Below our measuring bay lie mains electrics; above it lie bare wafers. Design the floor between them. Filtered air must leave downward through it, but no finger may reach the electrics.

Measure from the bay's centreline and its front plane. The bay is 1,270 deep. Its corner posts leave 990 between them.

- Rails with M5 threads support the floor: 200 each side, at 20 and 1,250 back; 400 each side, at 218 and 818 back. The frame is welded, so threads may be a millimetre out.
- A measuring table, 235 each side and from 188 to 848 back, stands on the same rails. The floor must not touch it.
- Cables rise 462 each side, 1,088 back, in grommet strips for slots 240 x 36, long side front to back.

It carries only itself and goes in from the rear after the electrics. 40 a year.

The floor bears nothing but its own weight on rails, so 2 mm 5052, laser-cut flat and anodised, is enough. It measures 986 x 1,266, which leaves 2 mm at the posts and at both ends and lets it slide in from behind.

The table must not feel the floor, so it stands in a cut-out 2 mm larger on every side.

Air leaves by 24 slots of 220 x 10, twelve each side of the table. Ten millimetres stops a finger, and the length restores the area: together they open about 0.05 m².

Eight holes of 8 mm take M5 flanged screws. They allow 1.5 mm each way for the welded frame. Anodising insulates, though, and with mains underneath this sheet must be earthed. Keep a 20 mm circle bare round each screw hole, on both faces, so that the screws and rails earth it. Two larger slots, 240 x 36, hold the cables' grommet strips. The strips only line the edge: an opening 33 mm wide remains, and beside the cables fingers would reach through to the mains. So the wiring's designer is asked for a 2 mm polycarbonate cover over each slot, 250 x 62, reaching 38 mm inward from the slot's middle and 24 outward, split across the middle, where the cables are gathered, and notched to leave no gap over 10 mm. Four 4.5 mm holes along each slot's inner side take the cover's M4 screws, with lock nuts beneath. They lie 30 mm from the slot's middle, clear of the strip's lip. The lip stands 1.5 mm proud, so two M4 washers go under the cover at each screw to keep it flat. Until both covers are on, the mains stay off. The anodising under its washers could leave a metal cover unearthed, and its notches could cut the cables.

The part in build123d (millimetres):

```python
"""Bay deck. Lies between the electrics and the wafer; filtered air leaves downward by the slots.
x is measured from the bay's centreline, y from the machine's front: the bay's front plane is at y = 682. The deck's underside, on the rails, is at z = 800."""

from build123d import *

def grid(us, vs):
    return [(u, v) for u in us for v in vs]


def both(u, about=0):
    return (about - u, about + u)


def row(first, pitch, count):
    return [first + pitch * k for k in range(count)]


CABLE_SLOT = (240, 36)
VENT = 10  # width of air slots: no finger passes
HALF_W = 535
TUBE = 40
SKIN_HOLE = 8  # under flanged screws, so that the deck floats 1.5 each way on the welded frame
FRONT_DEPTH, PARTITION_T, REAR_DEPTH = 680, 2, 1270
REAR_Y = FRONT_DEPTH + PARTITION_T
BACK_Y = REAR_Y + REAR_DEPTH
REAR_MID = REAR_Y + REAR_DEPTH / 2
MID_Z = 800
CROSS_HOLES = both(200)
TABLE_RAIL_Y = (900, 1500)
TABLE_HALF = 235
TABLE_Y = (870, 1530)
BAY_DECK_T, BAY_DECK_HOLES, RISER_SLOTS = 2, both(400), grid(both(462), (1770,))
BAY_DECK_SLOTS = grid([s * x for s in (-1, 1) for x in row(290, 3 * VENT, 6)], (1060, 1340))
RISER_COVER_HOLE = 4.5  # for M4
RISER_COVER_SCREWS = grid(both(432), row(1665, 70, 4))  # beside the cable slots, clear of the grommet strips' lips; the covers keep fingers out
CUT = Mode.SUBTRACT
AXES = {"x": Vector(1, 0, 0), "y": Vector(0, 1, 0), "z": Vector(0, 0, 1)}


def across(axis, at):
    return {"x": Plane.YZ.offset(at), "y": Plane.XZ.offset(-at), "z": Plane.XY.offset(at)}[axis]


def outline(corners):
    """A face from corners (u, v) or (u, v, radius)."""
    with BuildSketch() as sketch:
        Polygon(*[c[:2] for c in corners], align=None)
        for c in corners:
            if len(c) > 2 and c[2]:
                fillet(sketch.vertices().sort_by_distance((*c[:2], 0))[0], c[2])
    return sketch.sketch


def raise_from(axis, span, sketch, mode=Mode.ADD):
    extrude(across(axis, min(span)) * sketch, amount=abs(span[1] - span[0]), dir=AXES[axis], mode=mode)


def pad(axis, span, corners, mode=Mode.ADD):
    raise_from(axis, span, outline(corners), mode)


def block(xs, ys, zs, r=0, axis="z", mode=Mode.ADD):
    span, us, vs = {"x": (xs, ys, zs), "y": (ys, xs, zs), "z": (zs, xs, ys)}[axis]
    pad(axis, span, [(us[0], vs[0], r), (us[1], vs[0], r), (us[1], vs[1], r), (us[0], vs[1], r)], mode)


def rods(axis, points, d, span, mode=Mode.ADD):
    with BuildSketch() as sketch:
        with Locations(*points):
            Circle(d / 2)
    raise_from(axis, span, sketch.sketch, mode)


def holes(axis, points, d, span):
    rods(axis, points, d, span, CUT)


def slots(axis, points, length, width, span, turn=0, mode=CUT):
    with BuildSketch() as sketch:
        with Locations(*points):
            SlotOverall(length, width, rotation=turn)
    raise_from(axis, span, sketch.sketch, mode)


HALF_TUBE = TUBE / 2
BAY_DECK_Z = (MID_Z, MID_Z + BAY_DECK_T)
BAY_DECK_SCREWS = grid(BAY_DECK_HOLES, TABLE_RAIL_Y) + grid(CROSS_HOLES, both(REAR_DEPTH / 2 - HALF_TUBE, REAR_MID))

with BuildPart() as part:
    block(both(HALF_W - TUBE - 2), (REAR_Y + 2, BACK_Y - 2), BAY_DECK_Z, 3)
    block(both(TABLE_HALF + 2), (TABLE_Y[0] - 2, TABLE_Y[1] + 2), BAY_DECK_Z, 10, mode=CUT)
    slots("z", BAY_DECK_SLOTS, 220, VENT, BAY_DECK_Z, 90)
    slots("z", RISER_SLOTS, *CABLE_SLOT, BAY_DECK_Z, 90)
    holes("z", BAY_DECK_SCREWS, SKIN_HOLE, BAY_DECK_Z)  # a circle of 20 round each stays free of anodising, on both faces, to earth the deck
    holes("z", RISER_COVER_SCREWS, RISER_COVER_HOLE, BAY_DECK_Z)

result = part.part
```
